Keeps a plug-on model aeroplane wing from sliding off. The part stays in the wing; a single screw in the fuselage secures it. The datum is the joint face between wing and fuselage.

On the wing side, plywood ribs 9 mm thick have a slot 12.2 mm wide and 6.2 mm high. Behind them a space reaches to 20 mm from the datum, 14 mm forward and 26 mm aft of the slot's centre.

On the fuselage side is a pocket of the same width and height, 17 mm deep. An M4 x 16 screw enters it from below, 10 mm from the datum; its head seats 12 mm below the slot's mid-height. The screw's hole, 4.2 mm wide, runs on through the pocket's roof to 6 mm above mid-height.

The pull is 70 N, when someone lifts the aircraft by one wing. The screw is undone at every outing, so its thread must last. 400 a year are needed, two per aircraft.

A thread that is used every outing and a direct pull call for metal. Aluminium 6061-T6, 6 mm thick, fills the slot's height with 0.1 mm to spare on each side. The T-shaped outline is cut by laser, then the hole is drilled and tapped in a jig.

The neck is 12 mm wide. Its inner end is a half circle round the screw, which finds the pocket easily and stops 1 mm short of its floor.

The M4 thread runs through the full 6 mm, one and a half diameters. From its seat the screw reaches 1 mm past the top, so every turn is used.

The head behind the ribs is 18 mm wide and 4 mm long. It can't pass the slot, so the pull doesn't depend on glue. Each ear overlaps the wood by 2.9 mm: 70 / (2 × 2.9 × 6) = 2 MPa on the plywood.

The model, in CadQuery:

```python
"""Wing tongue. Its head lies behind the root ribs; one M4 screw from below holds it in the root fairing."""

import cadquery as cq

GLUE = 0.1
PLY = 3
RETAINER = (12, 6)
RETAINER_HEAD = (4, 18)
RETAINER_X = 10


def wing_tongue_outline():
    head_l, head_w = RETAINER_HEAD
    neck = 3 * PLY + GLUE
    r = RETAINER[0] / 2
    return (
        cq.Workplane("XY")
        .moveTo(-RETAINER_X, -r)
        .lineTo(neck, -r)
        .lineTo(neck, -head_w / 2)
        .lineTo(neck + head_l, -head_w / 2)
        .lineTo(neck + head_l, head_w / 2)
        .lineTo(neck, head_w / 2)
        .lineTo(neck, r)
        .lineTo(-RETAINER_X, r)
        .threePointArc((-RETAINER_X - r, 0), (-RETAINER_X, -r))
        .close()
    )


tongue = (
    wing_tongue_outline()
    .extrude(RETAINER[1] / 2, both=True)
    .cut(
        cq.Workplane("XY")
        .center(-RETAINER_X, 0)
        .circle(4 / 2)
        .extrude(RETAINER[1], both=True)
    )
)

result = tongue
```
